A hot-swap battery module's connector has one signal contact that serves as the common return, so it must touch before the other signals do. It enters a socket made for 2 mm round pins, and its tip stands 12.5 mm in front of the connector flange's back face; from that same face, it passes through a 1.98 mm hole in a plastic wall 4 mm thick, whose front offers a seat up to 4 mm across, and is soldered in a 2 mm hole in a 1.6 mm circuit board whose near side lies 8 mm behind. Its share of a 150 N push or pull over ten contacts is 15 N, and it carries only signal currents, indoors at 0 to 40 °C. The yearly need is 4,000, beside 16,000 other signal pins, whose tips stand at 10 mm.

Brass wire, cold headed and gilt, suits a small round contact: heading wastes almost no metal, and most of the tooling also serves the 16,000 shorter pins. Gold keeps the contact resistance low at signal currents, which are too small to break through tarnish.

The 2 mm shaft ends 12.5 mm forward, 2.5 mm ahead of the other signals, and narrows to 1.2 mm at the tip to find the socket. A collar 3.2 mm across and 0.8 mm thick sits on the front of the plastic wall. It sets the depth and takes the push: 15 N on a ring of 4.9 mm² is about 3 MPa, so the solder joint isn't loaded. The 4 mm under the collar is knurled and pressed into the wall, which holds the pin against a pull.

Behind the wall the pin thins to 1.7 mm. That leaves 0.15 mm all round in the board's hole for solder, and the tail stands 1.4 mm out of the far side for the fillet.

The part in build123d (millimetres):

```python
"""Common pin. Longer, so that it makes before the other signals. The knurl under its collar is drawn plain."""

from build123d import *

PIN_D = 2
LONG_PIN_TIP = 12.5
LEDGE_FACE = 4
PIN_COLLAR_D = 3.2
PIN_COLLAR_H = 0.8
TAIL_D = 1.7
TAIL_END = 11


def pin_profile(tip):
    """Radius and height from the thinner solder tail over seat and collar to the pointed tip."""
    r, tail, collar, top = PIN_D / 2, TAIL_D / 2, PIN_COLLAR_D / 2, LEDGE_FACE + PIN_COLLAR_H
    return [(0, -TAIL_END), (tail - 0.2, -TAIL_END), (tail, 0.5 - TAIL_END), (tail, -0.5), (r, 0), (r, LEDGE_FACE), (collar, LEDGE_FACE),
            (collar, top), (r, top), (r, tip - 0.8), (r - 0.4, tip), (0, tip)]


tip = LONG_PIN_TIP

with BuildPart() as pin:
    with BuildSketch(Plane.XZ):
        Polygon(*pin_profile(tip), align=None)
    revolve()

result = pin.part
```
